A small robot's tyre is soft polyurethane rubber, cast round a core and a foam insert. Two rings, screwed to the rim, squeeze the tyre's inner edges (its beads). The core must back those edges so that they are gripped and not pushed inward.

- Rim: 89.2 mm diameter at its largest; the core slides over it.
- Clamping rings: inner faces 40 mm apart when tight, outside diameter 100 mm.
- Rubber between core and each ring: 4.5 mm as cast, to be squeezed by 10 to 20 %.
- Wheel load: 80 N steady, 310 N in a kerb blow.
- The core stays in the tyre for life and may get wet.
- Needed: 800 a year, four to a robot.

The squeeze sets the length. At 32.4 mm the core leaves (40 - 32.4) / 2 = 3.8 mm for each bead of 4.5 mm, a squeeze of 16 %.

A plain tube does the whole job, so it is sawn from 6061-T6 tube and deburred, with no turning. Aluminium doesn't rust inside the rubber. The bore of 90 mm slides over the 89.2 mm rim with 0.4 mm all round, close enough to centre the tyre. The outside is 95 mm, so each end is a face 2.5 mm wide that lies wholly behind the clamping ring, which reaches to 100 mm. The rubber is pinched between two metal faces there.

It needs no holes or grooves, because the tyre is cast round it and the rings hold it endways.

The part in FreeCAD (millimetres):

```python
"""Bead tube."""

import FreeCAD as App
import Part
from FreeCAD import Vector

TYRE_WALLS = (4.5, 7.5)
RIM_HALF = 20
BEAD_HALF = RIM_HALF + 0.7
BEAD_TUBE_D, BEAD_TUBE_WALL, BEAD_TUBE_HALF = 95, 2.5, BEAD_HALF - TYRE_WALLS[0]

bore = BEAD_TUBE_D - 2 * BEAD_TUBE_WALL
outside = BEAD_TUBE_D
start = -BEAD_TUBE_HALF
end = BEAD_TUBE_HALF

tube = Part.makeCylinder(outside / 2, end - start, Vector(0, 0, start))
result = tube.cut(Part.makeCylinder(bore / 2, end - start + 2, Vector(0, 0, start - 1)))
Part.show(result)
```
